- Carries the focusing lens of a 30 W, 1,064 nm laser head, and slides up and down to set the focus by ±3 mm without turning.
- Datum: underside of the focus ring, at mid-focus.
- Guide: a 36 mm bore in anodised aluminium, from 9 mm up.
- The ring's lip, 4 mm thick with a 29 mm opening, lifts the sleeve. A spring of 34 mm outside diameter presses on its top at 48 mm with 14 N.
- A fixed screw with a 3.5 mm dog point stands at 41.5 mm, its tip 15.8 mm from the axis.
- Lens: 20 mm, flat face down at 14 mm, held by an M22 x 0.75 retainer from above.
- Below: a nozzle with an M20 x 1 neck, 6.5 mm long, shoulder at -2 mm. It presses a 15 mm window upward, whose top stands 1 mm above the neck.
- Beam: 7 mm wide. Dusty air outside.
- Quantity: 120 a year.

The lens must stay centred while it slides, so the guide diameter and the lens seat are turned in one chucking. Free-cutting brass suits that. A 5 µm coat of electroless nickel protects it.

The guide is 35.95 mm, which leaves 0.05 mm in the bore, and 44 mm long. Even at the lowest setting 35 mm of it is guided.

Its lower shoulder rests on the ring's lip, and a 28 mm nose passes through the lip to the nozzle. A 12 mm aperture joins the two sockets. It clears the 7 mm beam, and its lower edge is the step that the window is pressed against. The lens lies on a ledge above, in a 20.1 mm seat.

A milled slot, 3.6 mm wide and 9.5 mm long, takes the dog point. It stops the sleeve from turning and ends the travel: 9.5 - 3.5 = 6 mm. Its floor leaves 0.3 mm to the tip.

The model, in build123d:

```python
"""Lens sleeve."""

import math
from dataclasses import dataclass
from build123d import *

UP = (0, 0, 1)
RIGHT = (1, 0, 0)
BACK = (0, 1, 0)
CUT = Mode.SUBTRACT
LEAD_IN = 0.5  # chamfer at both ends of the guide
FOCUS = 3
RING_LIP = 4
SLEEVE_D = 36
SLEEVE_NOSE = 28
SLEEVE_MOUTH = 23
SLEEVE_TOP = 48
KEY_Z = 41.5
KEY_D = 3.5
KEY_SLOT = 3.6
KEY_FLOOR = 15.5
OPTIC_D = 20
LENS_Z = 14
APERTURE = 12
RETAINER_THREAD = 22
RETAINER_PITCH = 0.75
RETAINER_BORE = 18
NOZZLE_Z = -2
NOZZLE_THREAD = 20
NOZZLE_THREAD_L = 6.5


def at(origin, z=UP, x=None):
    """The place whose z axis points along z."""
    return Plane(origin, x or (BACK if abs(z[0]) == 1 else RIGHT), z).location


def slot(length, width, depth, place):
    with BuildSketch(Plane(place)) as outline:
        SlotOverall(length, width)
    extrude(outline.sketch, depth, mode=CUT)


def turned(*profile, mode=Mode.ADD):
    """A profile of (diameter, z), revolved about z."""
    with BuildSketch(Plane.XZ) as section:
        Polygon(*[(d / 2, z) for d, z in profile], align=None)
    revolve(section.sketch, Axis.Z, mode=mode)


@dataclass(frozen=True)
class Thread:
    """A turned thread about z, from its free end to its relief at a shoulder or floor."""

    d: float
    pitch: float
    start: float
    end: float
    male: bool = True
    relief: float = 2  # pitches

    @property
    def way(self):
        return math.copysign(1, self.end - self.start)

    @property
    def last(self):
        """Where the full thread ends."""
        return self.end - self.way * self.relief * self.pitch

    @property
    def root(self):
        """The diameter of the relief, and of the chamfer's start."""
        return self.d - 1.5 * self.pitch if self.male else self.d + 0.4

    def chamfer(self, crest):
        return [(self.root, self.start), (crest, self.start + self.way * abs(crest - self.root) / 2)]

    @property
    def profile(self):
        return [*self.chamfer(self.d), (self.d, self.last)] + [(self.root, self.last), (self.root, self.end)] * bool(self.relief)

    @property
    def listed(self):
        return {"male": self.male, "d": self.d, "pitch": self.pitch, "from": [0, 0, self.start], "to": [0, 0, self.last]}


def corners(side):
    """One side of a turned piece, given from the bottom up as (diameter, z) and threads."""
    return [p for item in side for p in (item.profile[:: int(item.way)] if isinstance(item, Thread) else [item])]


def sleeve_side(d, z0, z1, edge):
    """A plain outside with both edges chamfered; or, with a negative edge, a bore."""
    return [(d - 2 * edge, z0), (d, z0 + abs(edge)), (d, z1 - abs(edge)), (d - 2 * edge, z1)]


def hollow(outside, inside):
    turned(*corners(outside), *corners(inside)[::-1])


SLEEVE_FIT, OPTIC_SEAT, LENS_RELIEF = SLEEVE_D - 0.05, OPTIC_D + 0.1, (RETAINER_BORE, LENS_Z - 1)
NOZZLE_SOCKET = Thread(NOZZLE_THREAD, 1, NOZZLE_Z, NOZZLE_Z + NOZZLE_THREAD_L + 1, male=False)
RETAINER_SOCKET = Thread(RETAINER_THREAD, RETAINER_PITCH, LENS_Z + 10, LENS_Z + 1.5, male=False)
SLEEVE_OUTSIDE = [(SLEEVE_NOSE - 1, NOZZLE_Z), (SLEEVE_NOSE, NOZZLE_Z + 0.5), (SLEEVE_NOSE, RING_LIP), *sleeve_side(SLEEVE_FIT, RING_LIP, SLEEVE_TOP, LEAD_IN)]
SLEEVE_INSIDE = [
    NOZZLE_SOCKET, (APERTURE, NOZZLE_SOCKET.end), (APERTURE, LENS_RELIEF[1]), LENS_RELIEF, (LENS_RELIEF[0], LENS_Z), (OPTIC_SEAT, LENS_Z), (OPTIC_SEAT, RETAINER_SOCKET.end),
    RETAINER_SOCKET, (SLEEVE_MOUTH, RETAINER_SOCKET.start), (SLEEVE_MOUTH, SLEEVE_TOP),
]

with BuildPart() as sleeve:
    hollow(SLEEVE_OUTSIDE, SLEEVE_INSIDE)
    slot(2 * FOCUS + KEY_D, KEY_SLOT, SLEEVE_D / 2 - KEY_FLOOR, at((0, KEY_FLOOR, KEY_Z), BACK, UP))  # ends the travel both ways

result = sleeve.part
```
